- Datum: centre of a toy quadcopter, y forward, z = 0 at the hull's joint.
- Job: house the cell in the belly and carry the control board above it.
- Cell: 25 x 38 x 8 mm, middle at y = -4, enters from below and rests on a door at z = -9.6; it may swell 0.6 mm. Its leads leave at the rear, where the door's latch takes 6.5 mm each side of the middle.
- Hull bosses: at (±18, ±9.6), tops at z = -6.2, for 1.4 mm screws.
- Board: 38 mm square, 1 mm thick, underside at z = 3.2, 1.6 mm holes at (±15.8, ±15.8). Solder tails reach down to z = 0.8.
- Battery leads: two of 1.3 mm, from the board at x = -1.6 and 2.2, y = -16.8; users tug them.
- Door pins: 2 mm, at y = 18, z = -8.8, 13.8 to 16.2 mm each side, in slots open upward; keep them in.
- 100,000 a year.

This is a bridge over the cell, moulded in ABS with 1.1 mm walls and parted at its flange.

The bay is 26 x 39 mm inside, and its roof leaves 0.7 mm over the cell for play and swelling. The roof's top lies at z = 0.2, which keeps 0.6 mm under the board's longest tails. Two windows save plastic. The side walls end just over the door and stop it.

At the rear only one corner has a stop, 5.6 mm wide, so latch and leads have the rest. It flares 3 mm toward the door and leads the cell home.

Four posts carry the board. Two on one diagonal take screws and the other two end in pins, which saves two screws. Small blocks under the flange cap the door's pins, so the four cradle screws secure the door as well. Behind the board a comb with 1 mm slots pinches the 1.3 mm leads, so that a tug doesn't reach the solder.

CAD program (FreeCAD, mm):

```python
"""Battery cradle. Bridge over the cell that carries the board and shuts the door's bearings. The origin is the craft's centre, at the hull's joint."""

import math
import FreeCAD as App
import Part
from FreeCAD import Vector

THICK = 1.1  # wall
DRAFT = 1
PLAY = 0.1  # on each side, between mouldings that nest
LEAD_IN = 0.3
BELLY = 11  # depth of the body
SMALL_PILOT = 1.1
SMALL_CLEAR = 1.6
SMALL_BOSS = 3.2
PILOT_DEEP = 5.6
DOOR_THICK = 1.4
DOOR_TOP = DOOR_THICK - BELLY
CELL = (25, 38, 8)  # 802535 pouch cell with its taped end
CELL_Y = -4
CELL_ROOM = 0.5
CELL_SWELL = 0.6
BAY_W = 28
HINGE_Y = 18
KNUCKLE_R = 2.2
HINGE_PIN = 2
HINGE_PIN_L = 2.4
HINGE_Z = KNUCKLE_R - BELLY
FLANGE_Z, FLANGE_X = -6.2, 20.6
CRADLE_SCREW_AT, CRADLE_PAD, CRADLE_WINDOW = (18, 9.6), 2.6, (19, 14)
ROOF_Z = DOOR_TOP + PLAY + CELL[2] + CELL_SWELL
CELL_STOP_W, RAMP, RAMP_Z = 5.6, 3, (-4, -8.6)  # the cell's rear stop flares this far between these heights, and leads it home
CORD_GRIP_Y, CORD_GRIP_Z, CORD_GRIP_THICK, CORD_PINCH = -23.4, 8.4, 1.6, 0.3  # a comb that takes the pull on the battery's leads
BOARD = 38
BOARD_THICK = 1
BOARD_Z = 3.2
BOARD_HOLE_AT = 15.8
BOARD_TOP = BOARD_Z + BOARD_THICK
BATTERY_PADS = [(-1.6, -16.8), (2.2, -16.8)]  # minus, plus
POWER_WIRE_D = 1.3
BOARD_SCREWS = [(BOARD_HOLE_AT, BOARD_HOLE_AT), (-BOARD_HOLE_AT, -BOARD_HOLE_AT)]  # the other two holes sit on pins


def both(x, y):
    """A place and its mirror image across x."""
    return [(x, y), (x, -y)]


def corners(x, y):
    return both(x, y) + both(-x, y)


def prism(points, along):
    """A closed outline, extruded along a vector."""
    return Part.Face(Part.makePolygon(points + points[:1])).extrude(along)


def rounded_plate(length, width, height, radius, corner):
    """A plate with rounded upright edges."""
    plate = Part.makeBox(length, width, height, corner)
    return plate.makeFillet(radius, [e for e in plate.Edges if e.BoundBox.ZLength > height / 2])


def drafted_block(length, width, height, draft, base):
    """A block that narrows upwards from the centre of its base."""
    x, y, inset = length / 2, width / 2, height * math.tan(math.radians(draft))
    block = Part.makeWedge(-x, 0, -y, inset - y, inset - x, x, height, y, y - inset, x - inset)
    block.rotate(Vector(0, 0, 0), Vector(1, 0, 0), 90)
    block.translate(base)
    return block


def post(x, y, diameter, start, end, draft):
    """A drafted round along z that has this diameter at its free end."""
    root = diameter / 2 + (end - start) * math.tan(math.radians(draft))
    return Part.makeCone(root, diameter / 2, end - start, Vector(x, y, start))


def bore(x, y, diameter, mouth, floor):
    """A straight hole along z with a lead-in at its mouth."""
    hole = Part.makeCylinder(diameter / 2, mouth - floor, Vector(x, y, floor))
    return hole.fuse(Part.makeCone(diameter / 2, diameter / 2 + LEAD_IN, LEAD_IN, Vector(x, y, mouth - LEAD_IN)))


def notch(width, floor, top):
    """A slot for wires with a flared mouth, as an upright outline."""
    half = width / 2
    side = [(half, floor), (half, top - 2 * LEAD_IN), (half + LEAD_IN, top), (half + LEAD_IN, top + PLAY)]
    return side + [(-x, z) for x, z in side[::-1]]


inner, top, foot = CELL[0] / 2 + CELL_ROOM, ROOF_Z + THICK, DOOR_TOP + 0.05
front, stop, lean = CELL_Y + CELL[1] / 2 + CELL_ROOM, CELL_Y - CELL[1] / 2 - CELL_ROOM, 0.1
skirt, rear, (knee, toe) = FLANGE_Z + THICK / 2, stop - THICK - RAMP, RAMP_Z
comb_top = CORD_GRIP_Z + POWER_WIRE_D + 1

side = [(inner, ROOF_Z), (inner + lean, foot), (inner + THICK, foot), (inner + THICK + lean, FLANGE_Z), (inner + THICK, top)]
outline = side + [(-x, z) for x, z in side[::-1]]
cradle = prism([Vector(x, front, z) for x, z in outline], Vector(0, rear - front, 0))

# the roof ends with the cell: plug and leads go up behind it
cradle = cradle.cut(Part.makeBox(2 * inner, RAMP, THICK, Vector(-inner, rear, ROOF_Z)))

# front wall
outline = [(front + lean, skirt), (front + lean + THICK, skirt), (front + THICK, top), (front - 1, top), (front - 1, ROOF_Z), (front, ROOF_Z)]
cradle = cradle.fuse(prism([Vector(-inner - THICK / 2, y, z) for y, z in outline], Vector(2 * inner + THICK, 0, 0)))

# stop behind the cell
outline = [(rear, toe), (stop - RAMP, toe), (stop - lean / 2, knee), (stop, ROOF_Z), (stop - THICK, ROOF_Z), (stop - THICK - lean / 2, knee + 0.4), (rear, toe + 0.4)]
cradle = cradle.fuse(prism([Vector(-inner - THICK / 2, y, z) for y, z in outline], Vector(CELL_STOP_W, 0, 0)))

flange = rounded_plate(2 * FLANGE_X, HINGE_Y + BOARD_HOLE_AT + 4.8, THICK, 2, Vector(-FLANGE_X, -BOARD_HOLE_AT - 2.4, FLANGE_Z))
flange = flange.cut(Part.makeBox(2 * inner + THICK, 2 * BOARD, THICK, Vector(-inner - THICK / 2, -BOARD, FLANGE_Z)))
flange = flange.cut(Part.makeBox(BAY_W, BOARD, THICK, Vector(-BAY_W / 2, front, FLANGE_Z)))
cradle = cradle.fuse(flange)

# caps over the door's pins
cap_l, cap_h = HINGE_PIN_L - PLAY, FLANGE_Z - HINGE_Z - HINGE_PIN / 2 - PLAY
for x in [side * (BAY_W + HINGE_PIN_L + PLAY) / 2 for side in (1, -1)]:
    cradle = cradle.fuse(Part.makeBox(cap_l, HINGE_PIN, cap_h, Vector(x - cap_l / 2, HINGE_Y - HINGE_PIN / 2, FLANGE_Z - cap_h)))

for x, y in corners(*CRADLE_SCREW_AT):
    cradle = cradle.fuse(post(x, y, SMALL_BOSS + 0.4, FLANGE_Z + THICK, FLANGE_Z + CRADLE_PAD, DRAFT))
    cradle = cradle.cut(Part.makeCylinder(SMALL_CLEAR / 2, CRADLE_PAD + 2, Vector(x, y, FLANGE_Z - 1)))

for x, y in corners(BOARD_HOLE_AT, BOARD_HOLE_AT):
    cradle = cradle.fuse(post(x, y, SMALL_BOSS + 0.2, FLANGE_Z + THICK, BOARD_Z, DRAFT))

# webs that tie the posts to the walls
for x, y in corners((inner + THICK / 2 + BOARD_HOLE_AT) / 2, BOARD_HOLE_AT - 0.9):
    cradle = cradle.fuse(drafted_block(BOARD_HOLE_AT - inner - THICK / 2, THICK + 0.2, ROOF_Z - FLANGE_Z - THICK, DRAFT, Vector(x, y, FLANGE_Z + THICK)))

for x, y in BOARD_SCREWS:
    cradle = cradle.cut(bore(x, y, SMALL_PILOT, BOARD_Z, BOARD_Z - PILOT_DEEP))
    cradle = cradle.fuse(post(-x, y, SMALL_CLEAR - 2 * PLAY, BOARD_Z, BOARD_TOP + 0.5, 2))

window_l, window_w = CRADLE_WINDOW
for y in (CELL_Y - (window_w + 3) / 2, CELL_Y + (window_w + 3) / 2):
    cradle = cradle.cut(rounded_plate(window_l, window_w, THICK, 2, Vector(-window_l / 2, y - window_w / 2, ROOF_Z)))

# comb for the battery's leads
middle = sum(x for x, _ in BATTERY_PADS) / 2
cradle = cradle.fuse(drafted_block(BATTERY_PADS[1][0] - BATTERY_PADS[0][0] + 5, CORD_GRIP_THICK + 0.3, comb_top - top, DRAFT * 0.7, Vector(middle, CORD_GRIP_Y, top)))

# its web to the side walls
sections = []
for z, length, thick in ((top, 2 * (inner + THICK / 2), THICK + 0.2), (CORD_GRIP_Z - 3, 7, THICK)):
    x, y = length / 2, thick / 2
    points = [Vector(px, CORD_GRIP_Y + py, z) for px, py in ((-x, -y), (x, -y), (x, y), (-x, y))]
    sections.append(Part.makePolygon(points + points[:1]))
cradle = cradle.fuse(Part.makeLoft(sections, True, True))

for x, _ in BATTERY_PADS:
    slot = notch(POWER_WIRE_D - CORD_PINCH, CORD_GRIP_Z - POWER_WIRE_D * 0.7, comb_top)
    cradle = cradle.cut(prism([Vector(x + px, CORD_GRIP_Y - CORD_GRIP_THICK, z) for px, z in slot], Vector(0, 2 * CORD_GRIP_THICK, 0)))

result = cradle.removeSplitter()
Part.show(result)
```
